This is the bottom of one bay of a welded steel wall that carries a guide rail. Three bays are butt-welded end to end.
- A bay is 2,890 long.
- From the wall's outer front face, the front plate fills 0 to 12.7 and the back plate 787.3 to 800. Both reach down to the underside of this part.
- Cross walls stand on it at 0, 950 and 1,850 from the bay's left end.
- The wall stands on levelling feet with M24 studs, at 200, 1,050, 1,750 and 2,600 from the left end, and at 100 and 700 from the front face. They are screwed up or down to level the wall.
- One foot carries up to 25 kN.
- Six are needed a year.

Levelling happens at this plate, so it has to hold a thread as well as close the box. I use S235 plate, 25.4 thick, and tap the eight M24 holes straight into it. The thread is then about as long as the stud's diameter. At 25 kN its shear is roughly 25,000 / (π x 24 x 25.4 x 0.5) = 26 MPa. A 12.7 plate would leave only four turns of thread to steady the stud.

The plate is 774.6 wide and sits between the front and back plates, so the long welds run in the corners along its edges. It is cut as a plain rectangle, and the ends that meet are then bevelled for the butt welds.

The model, in build123d:

```python
"""Far wall sole."""

from build123d import *

HEAVY = 12.7
SEAT = 25.4
FAR_BAY = 2890
FAR_W = 800
LEVELLERS = (200, 1050, 1750, 2600)
LEVELLER_IN = 100


def poly(*points):
    with BuildSketch() as sketch:
        turn = sum(a[0] * b[1] - a[1] * b[0] for a, b in zip(points, points[1:] + points[:1]))
        Polygon(*(points if turn > 0 else points[::-1]), align=None)
    return sketch.sketch


def rect(x0, y0, x1, y1):
    return poly((x0, y0), (x1, y0), (x1, y1), (x0, y1))


def drill(diameter, spots=((0, 0),), plane=Plane.XY, depth=None):
    """Holes into the face that the plane lies on; right through if no depth is given."""
    with Locations(*[plane.location * Pos(*spot) for spot in spots]):
        if depth:
            Cylinder(diameter / 2, depth, align=(Align.CENTER, Align.CENTER, Align.MAX), mode=Mode.SUBTRACT)
        else:
            Hole(diameter / 2)


bay = FAR_BAY
width = FAR_W
feet = LEVELLERS

with BuildPart() as sole:
    extrude(rect(0, HEAVY, bay, width - HEAVY), SEAT)
    drill(24, [(x, y) for x in feet for y in (LEVELLER_IN, width - LEVELLER_IN)])

result = sole.part
```
